This is the output shaft of a micro servo: 0.24 N m at stall, 30 N sideways at the horn, 3,000 a year. Heights run from the underside of the lower ball bearing (bore 3, 0 to 2); the upper one (bore 5) lies from 11.5 to 13.5 in a boss ending at 13.9, above which sits a 25-tooth horn, 90° V, 5.0 over 4.4, with an M2.5 screw. A 9-tooth pinion, module 0.3, shift +0.5, drives it from 6.0 away between 7.0 and 9.5. A wheel on that same axis, from 9.5 to 10.7, reaches within 1.53 of the shaft's axis. Travel ends at ±70° in an arc slot of radius 4.4, from 2.2 to 5.7, whose flat ends suit a stop 2 mm wide. From below, a sprung 1.5 mm D shaft, flat 0.45 from the axis and facing the slot's middle, enters 2.0 and must follow without play.

One piece carries wheel, stop, journals and spline, so no joint can slip. It is turned from 16MnCr5 with spline and journals in one chucking, then milled round the stop, broached and hobbed. The wheel is case-hardened and the shaft plated.

The wheel has 31 teeth, 2.2 wide. Above it the shaft narrows to 2.8 to let the neighbouring wheel in with 0.13 to spare; torsion there is 56 MPa at stall. The M2.5 hole ends above this neck, which stays solid.

The journals are 2.996 and 4.996 and slip into their bearings. A shoulder below and a 5.6 collar above leave 0.1 of end play. The serration is 4.96 over 4.38, just under the horn's size, with a groove beneath it.

The stop is a lug 2 wide and 3.5 high reaching to radius 4, blended into the stem with a 1.6 radius. A D socket 1.51 across and 2.2 deep takes the sensor's shaft, and a deeper pilot hole leaves room for broaching chips.

CAD program (build123d, mm):

```python
"""Output gear. Heights here run from the underside of the servo's case, 14.4 below the underside of the lower bearing."""

import math
from collections import namedtuple
from build123d import *

EDGE = 0.2
END_PLAY = 0.1  # of the output shaft between its bearings
POST_Z = 18.6
BACKLASH = 0.005
Gear = namedtuple("Gear", "teeth shift face backlash", defaults=(BACKLASH,))
MODULE, PRESSURE_ANGLE = 0.3, 20
FIRST_WHEEL = Gear(26, -0.6, 0.8)
FIRST_PINION = Gear(8, 0.6, 1.5)
THIRD_WHEEL = Gear(29, -0.6, 1.2)
THIRD_PINION, OUTPUT_WHEEL = Gear(9, 0.5, 2.5), Gear(31, -0.5, 2.2)
TOPPING = 0.09  # off a pinion's tip diameter, which leaves its teeth a land


def tip_d(gear):
    return MODULE * (gear.teeth + 2 + 2 * gear.shift) - TOPPING * (gear.shift > 0)


HUB_PROUD = 0.1
PASSING_GAP = 0.3  # between gears that pass over each other, and from the driving pinion's foot up to its teeth
SHIM_T = 0.1
FIRST_Z = POST_Z + SHIM_T  # lower end of the first pinion, which turns below the driving pinion on the same axis
THIRD_FOOT_Z = FIRST_Z + HUB_PROUD + FIRST_WHEEL.face + FIRST_PINION.face
THIRD_Z = THIRD_FOOT_Z + PASSING_GAP + THIRD_PINION.face + THIRD_WHEEL.face + HUB_PROUD
Bearing = namedtuple("Bearing", "bore outside width inner_land outer_land")
UPPER_BEARING, UPPER_BEARING_Z = Bearing(5, 8, 2, 5.8, 7.2), 25.9  # MR85
LOWER_BEARING, LOWER_BEARING_Z = Bearing(3, 6, 2, 3.8, 5.2), 14.4  # MR63
STEM_Z = LOWER_BEARING_Z + LOWER_BEARING.width
JOURNAL_PLAY = 0.004  # both journals are g5 and slip into their rings by hand
UPPER_JOURNAL_D, LOWER_JOURNAL_D = UPPER_BEARING.bore - JOURNAL_PLAY, LOWER_BEARING.bore - JOURNAL_PLAY
SPLINE_TEETH, SERRATION_ANGLE = 25, 90  # 5 mm 25-tooth servo horn spline, a V serration of 4.4 by 5
SPLINE_D, SPLINE_ROOT_D = 4.96, 4.38  # less the horn's clearance
SPLINE_L, SPLINE_TOP_Z, SPLINE_TAPER_H, SPLINE_TAPER_W = 3.3, 31.5, 0.5, 0.35
RUN_OUT_D, RUN_OUT_W = 4.3, 0.5  # groove under the serration, inside the boss
HORN_SCREW_D = 2.5
HORN_SINK_D = 2.8
HORN_THREAD_L, HORN_DRILL_D, HORN_DRILL_L = 4, 2.05, 4.8
STEM_D, WHEEL_HUB_D, WHEEL_HUB_Z = 3.7, 8.2, 20.4
OUTPUT_WHEEL_Z = THIRD_FOOT_Z + PASSING_GAP
NECK_D, COLLAR_D = 2.8, 5.6  # the third wheel runs in the neck
COLLAR_Z, COLLAR_TOP_Z = THIRD_Z - HUB_PROUD + PASSING_GAP, UPPER_BEARING_Z - END_PLAY
SOCKET_D, SOCKET_FLAT, SOCKET_L, SOCKET_MOUTH_D = 1.51, 0.45, 2.2, 1.8  # D socket for the potentiometer's shaft
SOCKET_DRILL_D, SOCKET_DRILL_L = 1.15, 2.9
SOCKET_DRILL_X = (SOCKET_FLAT - SOCKET_D / 2) / 2
LUG_W, LUG_REACH, LUG_Z, LUG_R, LUG_ROOT_R = 2, 4, 16.9, 0.4, 1.6  # the stop under the output wheel
UP = (Align.CENTER, Align.CENTER, Align.MIN)


def level(z):
    return Plane.XY.offset(z)


def polar(radius, degrees):
    return radius * math.cos(math.radians(degrees)), radius * math.sin(math.radians(degrees))


def d_shape(diameter, flat):
    """A circle with a flat on its +x side."""
    with BuildSketch() as shape:
        Circle(diameter / 2)
        split(bisect_by=Plane.YZ.offset(flat), keep=Keep.BOTTOM)
    return shape.sketch


def tooth_gaps(gear):
    """The involute gaps of a gear, as a hob cuts them; a tooth stands on +x."""
    pitch_r, pressure = MODULE * gear.teeth / 2, math.radians(PRESSURE_ANGLE)
    base_r, root_r = pitch_r * math.cos(pressure), pitch_r + MODULE * (gear.shift - 1.25)
    thickness = MODULE * (math.pi / 2 + 2 * gear.shift * math.tan(pressure)) - gear.backlash

    def half_gap(r):
        roll = math.acos(min(base_r / r, 1))
        return 180 / gear.teeth - math.degrees(thickness / 2 / pitch_r + math.tan(pressure) - pressure - math.tan(roll) + roll)

    start_r, end_r = max(base_r, root_r), tip_d(gear) / 2 + 0.05 * MODULE
    radii = [start_r + (end_r - start_r) * share for share in (0, 0.1, 0.3, 0.65, 1)]
    with BuildSketch() as gap:
        with BuildLine():
            for side in (1, -1):
                flank = [polar(r, side * half_gap(r)) for r in radii]
                ThreePointArc(*flank[:3])
                ThreePointArc(*flank[2:])
                Line(flank[-1], (end_r + MODULE, 0))
                if root_r < base_r:
                    Line(polar(root_r, side * half_gap(start_r)), flank[0])
            ThreePointArc(polar(root_r, half_gap(start_r)), (root_r, 0), polar(root_r, -half_gap(start_r)))
        make_face()
    with BuildSketch() as gaps:
        with PolarLocations(0, gear.teeth, 180 / gear.teeth):
            add(gap.sketch)
    return gaps.sketch


def output_profile():
    """Radius and height of each corner of the turned output gear, from the lower journal's end to the spline's tip."""
    wheel_top, spline_z = OUTPUT_WHEEL_Z + OUTPUT_WHEEL.face, SPLINE_TOP_Z - SPLINE_L
    corners = [
        (LOWER_JOURNAL_D - 2 * EDGE, LOWER_BEARING_Z), (LOWER_JOURNAL_D, LOWER_BEARING_Z + EDGE), (LOWER_JOURNAL_D, STEM_Z),
        (STEM_D, STEM_Z), (STEM_D, WHEEL_HUB_Z), (WHEEL_HUB_D, WHEEL_HUB_Z), (WHEEL_HUB_D, OUTPUT_WHEEL_Z),
        (tip_d(OUTPUT_WHEEL), OUTPUT_WHEEL_Z), (tip_d(OUTPUT_WHEEL), wheel_top), (NECK_D, wheel_top), (NECK_D, COLLAR_Z),
        (COLLAR_D, COLLAR_Z), (COLLAR_D, COLLAR_TOP_Z), (UPPER_JOURNAL_D, COLLAR_TOP_Z),
        (UPPER_JOURNAL_D, spline_z - RUN_OUT_W), (RUN_OUT_D, spline_z - RUN_OUT_W), (RUN_OUT_D, spline_z), (SPLINE_D, spline_z),
        (SPLINE_D, SPLINE_TOP_Z - SPLINE_TAPER_H), (SPLINE_D - 2 * SPLINE_TAPER_W, SPLINE_TOP_Z)]
    return [(d / 2, z) for d, z in corners]


def serration_groove():
    """The corners of the spline's groove on +x, carried out to where its flanks meet those of its neighbours."""
    flank, half_pitch = math.radians(SERRATION_ANGLE / 2), 180 / SPLINE_TEETH
    crest_r = SPLINE_ROOT_D / 2 * math.sin(flank) / math.sin(flank - math.radians(half_pitch))
    return [polar(crest_r, -half_pitch), (SPLINE_ROOT_D / 2, 0), polar(crest_r, half_pitch)]


with BuildPart() as gear:
    with BuildSketch(Plane.XZ):
        Polygon((0, LOWER_BEARING_Z), *output_profile(), (0, SPLINE_TOP_Z), align=None)
    revolve(axis=Axis.Z)
    with BuildSketch(level(LUG_Z)) as lug:  # stop lug, blended into the stem
        Circle(STEM_D / 2)
        Rectangle(LUG_REACH, LUG_W, align=(Align.MIN, Align.CENTER))
        fillet(lug.vertices().group_by(Axis.X)[-1], LUG_R)
        fillet(lug.vertices().filter_by_position(Axis.X, 0, STEM_D / 2), LUG_ROOT_R)
    extrude(amount=WHEEL_HUB_Z - LUG_Z)
    extrude(level(OUTPUT_WHEEL_Z) * tooth_gaps(OUTPUT_WHEEL), OUTPUT_WHEEL.face, dir=(0, 0, 1), mode=Mode.SUBTRACT)
    with BuildSketch(level(SPLINE_TOP_Z)), PolarLocations(0, SPLINE_TEETH):  # serration
        Polygon(*reversed(serration_groove()), align=None)
    extrude(amount=-SPLINE_L, mode=Mode.SUBTRACT)
    with Locations((0, 0, SPLINE_TOP_Z)):
        CounterSinkHole(HORN_SCREW_D / 2, HORN_SINK_D / 2, HORN_THREAD_L, 90)
        Hole(HORN_DRILL_D / 2, HORN_DRILL_L)
    extrude(level(LOWER_BEARING_Z) * d_shape(SOCKET_D, SOCKET_FLAT), SOCKET_L, dir=(0, 0, 1), mode=Mode.SUBTRACT)  # socket
    with Locations((0, 0, LOWER_BEARING_Z)):  # its lead-in
        Cone(SOCKET_MOUTH_D / 2, 0, SOCKET_MOUTH_D / 2, align=UP, mode=Mode.SUBTRACT)
    with Locations((SOCKET_DRILL_X, 0, LOWER_BEARING_Z)):  # its pilot leaves room for the chips
        Cylinder(SOCKET_DRILL_D / 2, SOCKET_DRILL_L, align=UP, mode=Mode.SUBTRACT)

result = gear.part
```
